The motor drive board in a closed robot joint loses a few watts that have to reach the metal plate below it. With the plate's face as z = 0 and the joint's axis as centre, the board's underside is at z = 22 and needs a soft insulating pad, 2 mm thick when squeezed, between it and any metal. A 56 mm round brake fills the middle up to z = 16, a 5.5 mm hexagonal post stands at x = 0, y = −50, and the plate offers two M2.5 threads at x = ±4, y = −31.6. There are 2,000 to make each year.

Heat needs a short, thick path from pad to plate. The block is 30 × 10 mm and 20 mm high, sawn from 6061 flat bar. At 167 W/m K it resists 0.020 / (167 × 0.0003) = 0.4 K/W. A 2 mm pad of 3 W/m K on the 260 mm² of face left beside the screw heads resists 2.6 K/W, so a better metal would gain little; the area under the pad counts most.

The block starts 0.3 mm outside the brake and ends well short of the post.

Two screws pass through it. Their heads sit in 5 mm counterbores, 8.2 mm above the plate, so 12 mm screws reach 3.8 mm into the threads and no head comes near the board. Only sawing, drilling and counterboring are needed.

The part in OpenSCAD (millimetres):

```openscad
// Shoulder heat block, drawn in the joint's own frame: the plate's face is at z = 10 here, so the block runs from z = 10 to z = 30.

$fn = 96;
eps = 0.1;

CLEARANCE = 2.9;  // M2.5
CAP_HEAD = 4.5;  // M2.5, ISO 4762
HEAD_PLAY = 0.5;  // a counterbore over its cap screw's head
HEAT_BLOCK = [30, 10];  // leads a large drive's heat to the casting
HEAT_SCREW_CIRCLE = 8;
HEAT_SCREW_SEAT = 8.2;
GAP_PAD_GAP = 2;

// stations along the axis
z_posts = 10;
z_board = 32;

brake = 56;

// The block stands beside the brake, under the copper of the bridges.
top = [0, -(brake + HEAT_BLOCK[1]) / 2 - 0.3, z_board - GAP_PAD_GAP];
height = top[2] - z_posts;

module heat_block_holes() {
    for (side = [-1, 1])
        translate([side * HEAT_SCREW_CIRCLE / 2, -brake / 2 - 3.6, z_posts]) {
            // screws
            translate([0, 0, -eps])
                cylinder(d = CLEARANCE, h = height + 2 * eps);
            // screw heads
            translate([0, 0, HEAT_SCREW_SEAT])
                cylinder(d = CAP_HEAD + HEAD_PLAY, h = height - HEAT_SCREW_SEAT + eps);
        }
}

difference() {
    translate([top[0] - HEAT_BLOCK[0] / 2, top[1] - HEAT_BLOCK[1] / 2, z_posts])
        cube([HEAT_BLOCK[0], HEAT_BLOCK[1], height]);
    heat_block_holes();
}
```
